A column housing, 102 mm across, is bolted on a 3 mm folded channel close to where the channel meets a side rail. We need a stiffener under the channel's web that leads the column's moment into the rail. Datum: the column's axis on the web's underside, x toward the rail. The rail's side stands at x = 20. Between its bends the web is flat from y = -99 to y = 49, and the channel is 27 mm deep inside. From below come an M16 screw on the axis, its head 24 mm across and 16 mm high, and four M10 screws with 16 mm heads at (9.3, ±34.8) and (-27.6, ±23.1). The other column is the mirror image. Moment: 680 N m in the y direction. 600 a year, two per frame.

A flat plate welded to web and rail does the job and leaves the screw heads free, provided that the weld at the rail is broken beside two of them. It is laser-cut from 6 mm S235. That plate alone is (6/3)³ = 8 times as stiff in bending as the web, and the 16 mm head under it still leaves 5 mm to the channel's lower edge.

In y it measures 147 mm, which fills the flat between the bends with 0.5 mm to spare at each side. In x it runs 85 mm from the rail, to x = -65. That is 14 mm past the housing's edge, so the web is not bent sharply along the housing's rim.

Holes of 11 and 17.5 mm match the screws. The M10 heads at (9.3, ±34.8) end 20 - 9.3 - 8 = 2.7 mm from the rail, and would sit on a fillet with legs of 3 mm or more. So the weld between plate and rail is left out for 20 mm beside each of them, centred on y = ±34.8. The two long runs that remain, 54 and 50 mm, would see about 136 N/mm² if they took the whole 680 N m with a throat of 2 mm; fillets on S235 bear about 208. The plate has no top or bottom, so the same blank, turned over, serves the other column.

The model, in FreeCAD:

```python
"""Column seat. Origin on the column's axis, on the plate's lower face, 6 mm below the web's underside."""

import math
import FreeCAD as App
import Part
from FreeCAD import Vector

DECK_W = 620  # between the rails
CROSS_Y, CROSS_T = (-105, 55), 3
SEAT_L, SEAT_W, SEAT_T = 85, CROSS_Y[1] - CROSS_Y[0] - 4 * CROSS_T - 1, 6
COLUMN_X = 290
FOOT_SCREWS = [(36 * math.cos(math.radians(a)), 36 * math.sin(math.radians(a))) for a in (75, 140, -140, -75)]
CLEAR = {3: 3.4, 4: 4.5, 5: 5.5, 6: 6.6, 8: 9, 10: 11, 12: 13.5, 16: 17.5}


def drill(shape, d, depth, *places):
    """Holes that go in against the z of each place."""
    return shape.cut([Part.makeCylinder(d / 2, depth, Vector(*p), Vector(0, 0, -1)) for p in places])


corner = Vector((DECK_W - SEAT_L) / 2 - COLUMN_X - SEAT_L / 2, sum(CROSS_Y) / 2 - SEAT_W / 2, 0)
seat = Part.makeBox(SEAT_L, SEAT_W, SEAT_T, corner)
seat = seat.makeFillet(4, [e for e in seat.Edges if e.BoundBox.ZLength > SEAT_T / 2])
seat = drill(seat, CLEAR[10], SEAT_T, *[(x, y, SEAT_T) for x, y in FOOT_SCREWS])
seat = drill(seat, CLEAR[16], SEAT_T, (0, 0, SEAT_T))

result = seat
Part.show(result)
```
